Between a camera gimbal's pan drive and its vibration dampers sits one plate, needed 200 times a year. From the pan axis, eight silicone dampers stand on a 97 mm radius, the first at 22.5° from the sideways axis, and their 9 mm necks take a plate 2 mm thick; the drive stands on top over a spacer with a 22 mm bore, has M3 threads 18 mm sideways and 8 mm fore and aft, and sends a turning 17 mm shaft down through the middle. About 2.8 kg hangs here, at up to 3 g, and an assembler must pass four M4 screws with 7.6 mm heads up through the plate's level, 82.5 mm sideways and 56 mm fore and aft of the axis.

The dampers fix the thickness at 2 mm, so the plate's stiffness comes from its outline. I rout it from phenolic laminate sheet.

Four broad lobes on the diagonals each carry two dampers, with about 5 mm of material outside each 9 mm hole. A window in each lobe leaves two strips of roughly 22 to 24 mm that run from the dampers to the drive.

At 3 g the load is 2.8 × 9.81 × 3 = 82 N, or about 21 N a lobe. Where the window begins, 44 mm inside the dampers, that makes 0.9 N m over 48 mm of width: 28 MPa.

The centre bore repeats the spacer's 22 mm and clears the shaft by 2.5 mm all round. Four 9 mm cut-outs let the M4 heads and their key through. They lie so near the rim that they open into it, which does no harm because the load runs from the dampers inward.

CAD program (build123d, mm):

```python
"""Lower damper plate."""

import math
from functools import cache
from build123d import *

Z = Vector(0, 0, 1)
CUT = Mode.SUBTRACT
CLEAR = {1.6: 1.8, 2: 2.2, 2.5: 2.7, 3: 3.4, 4: 4.5}


def polar(r, angle):
    return (r * math.cos(math.radians(angle)), r * math.sin(math.radians(angle)))


def spun(x, y, angle):
    c, s = polar(1, angle)
    return (x * c - y * s, x * s + y * c)


def four(x, y):
    return [(x, y), (-x, y), (-x, -y), (x, -y)]


def ring_of(r, count, first=0):
    return [polar(r, first + 360 * k / count) for k in range(count)]


def mirrored(half):
    """A whole outline from the corners on its +y side."""
    return [*half, *((p[0], -p[1], *p[2:]) for p in reversed(half) if p[1])]


PLATE_T = 2
RAIL_X = 82.5
GIMBAL_CLAMP_Y = 56
DAMPERS = ring_of(97, 8, 22.5)
DAMPER_NECK_D = 9
DAMPER_PLATE_R = 108
PILOT_D = 22
LINK_SCREWS = four(18, 8)


def rounding(before, corner, after):
    """Start, middle and end of the arc that rounds a corner; a sharp corner is its one point."""
    p = Vector(corner[:2])
    if len(corner) < 3 or not corner[2]:
        return [p]
    u, v = ((Vector(q[:2]) - p).normalized() for q in (before, after))
    half, r = math.radians(u.get_angle(v)) / 2, corner[2]
    return [p + u * r / math.tan(half), p + (u + v).normalized() * (r / math.sin(half) - r), p + v * r / math.tan(half)]


def outline(corners, plane=Plane.XY):
    """A sketch through corners (u, v), or (u, v, radius) where they are rounded."""
    bends = [rounding(corners[k - 1], c, corners[(k + 1) % len(corners)]) for k, c in enumerate(corners)]
    edges = []
    for last, bend in zip([bends[-1], *bends], bends):
        edges.append(Edge.make_line(last[-1], bend[0]))
        if len(bend) == 3:
            edges.append(Edge.make_three_point_arc(*bend))
    with BuildSketch(plane) as sketch:
        make_face(edges)
    return sketch.sketch


def slab(corners, plane, thickness, mode=Mode.ADD, both=False, taper=0):
    extrude(outline(corners, plane), thickness, dir=plane.z_dir, both=both, taper=taper, mode=mode)


def facing(point, way=Z):
    return Location(Plane(Vector(point), z_dir=way))


def level(points, z):
    return [(x, y, z) for x, y in points]


def rounds(d, points, way, length, mode=Mode.ADD):
    with Locations(*(facing(p, way) for p in points)):
        Cylinder(d / 2, length, align=(Align.CENTER, Align.CENTER, Align.MIN), mode=mode)


def drill(d, points, way, depth):
    rounds(d, points, way, depth, CUT)


@cache
def make_lower_damper_plate():
    lobe = [(*polar(44, -45), 12), (*polar(DAMPER_PLATE_R + 3, -26.5), 8), (*polar(DAMPER_PLATE_R + 3, 26.5), 8)]
    with BuildPart() as part:
        slab([(*spun(x, y, a), r) for a in range(45, 360, 90) for x, y, r in lobe], Plane.XY, PLATE_T)
        for a in range(45, 360, 90):
            slab(mirrored([(82, 23, 6), (46, 11, 6)]), Plane.XY.rotated((0, 0, a)), PLATE_T, CUT)
        drill(PILOT_D, [(0, 0, 0)], Z, PLATE_T)
        drill(DAMPER_NECK_D, level(DAMPERS, 0), Z, PLATE_T)
        drill(CLEAR[3], level(LINK_SCREWS, 0), Z, PLATE_T)
        drill(9, level(four(RAIL_X, GIMBAL_CLAMP_Y), 0), Z, PLATE_T)  # a key reaches the four screws that hold the gimbal
    return part.part


result = make_lower_damper_plate()
```
